An uncrewed sea vessel is lifted by crane from a single point on its deck. This part is that point.

- It stands in a box beam below deck, 80 mm high, with two vertical holes of 30.5 mm at 120 mm centres through its upper and lower walls.
- A 10 mm plate lies under the beam, with 13 mm holes at the same centres.
- The deck is about 148 mm above the beam's underside. It is lowered over this part, which must pass a slot in it, 153 mm long in line with the holes and 36 mm wide. The hook must catch at least 200 mm above the deck, in an opening at least 80 mm wide.
- Pull: 7,850 N, of which 24 % acts sideways, square to the line of the holes, and 11 % along it.
- Salt water and sun; 50 a year.

The sideways pull governs. It is 0.24 × 7,850 = 1,880 N, about 313 mm above the beam's top wall, so each of two legs bends with 295 N m. A 30 mm rod, which fits the holes with 0.5 mm of play, sees 295,000 / 2,651 = 111 MPa. With the other components I estimate 140 MPa, which 6061-T6 bears.

One rod bent to a 60 mm radius makes both legs and the crown without a weld, and leaves 90 mm for the hook. It is bent first and aged to T6 afterwards, since the hard temper bends badly.

The legs reach right through the beam, so its two walls take the bending as a couple. The ends are tapped M12, 28 mm deep, for screws through the plate; these only pull. The crown's underside is 393 mm above the plate, some 245 mm clear of the deck.

The part in CadQuery (millimetres):

```python
"""Hoop."""

import cadquery as cq

HOOP_RADIUS, HOOP_ROD, HOOP_TOP = 60, 30, 2078
BEAM = (60, 80)
BEAM_Z = 1695
PITCH = {3: 0.5, 4: 0.7, 5: 0.8, 6: 1, 8: 1.25, 10: 1.5, 12: 1.75, 16: 2}
SIDES = (1, -1)  # port, starboard


def tap(body, d, depth, *places):
    """Blind tapped holes, with the tap drill's run-on and point."""
    core, floor = round(d - PITCH[d] + 0.01, 1) / 2, depth + 2.5 * PITCH[d]
    tool = (
        cq.Workplane("XZ")
        .polyline([(0, -1), (d / 2, -1), (d / 2, depth), (core, depth), (core, floor), (0, floor + 0.6 * core)])
        .close()
        .revolve(360, (0, 0), (0, 1))
    )
    for p in places:
        body = body.cut(tool.translate(p))
    return body


HOOP_LEG = HOOP_TOP - HOOP_ROD / 2 - HOOP_RADIUS - (BEAM_Z - BEAM[1] / 2)


def bow(rod, radius, leg):
    path = (
        cq.Workplane("XZ")
        .moveTo(radius, 0)
        .lineTo(radius, leg)
        .threePointArc((0, leg + radius), (-radius, leg))
        .lineTo(-radius, 0)
    )
    return cq.Workplane("XY").center(radius, 0).circle(rod / 2).sweep(path)


def make_hoop():
    """The beam's walls take the legs' bending as a couple, so that the screws in their ends only pull. At twice the vessel's weight a leg sees 140 MPa and a screw 7 kN."""
    hoop = bow(HOOP_ROD, HOOP_RADIUS, HOOP_LEG)
    return tap(hoop, 12, 28, *((side * HOOP_RADIUS, 0, 0) for side in SIDES))


result = make_hoop()
```
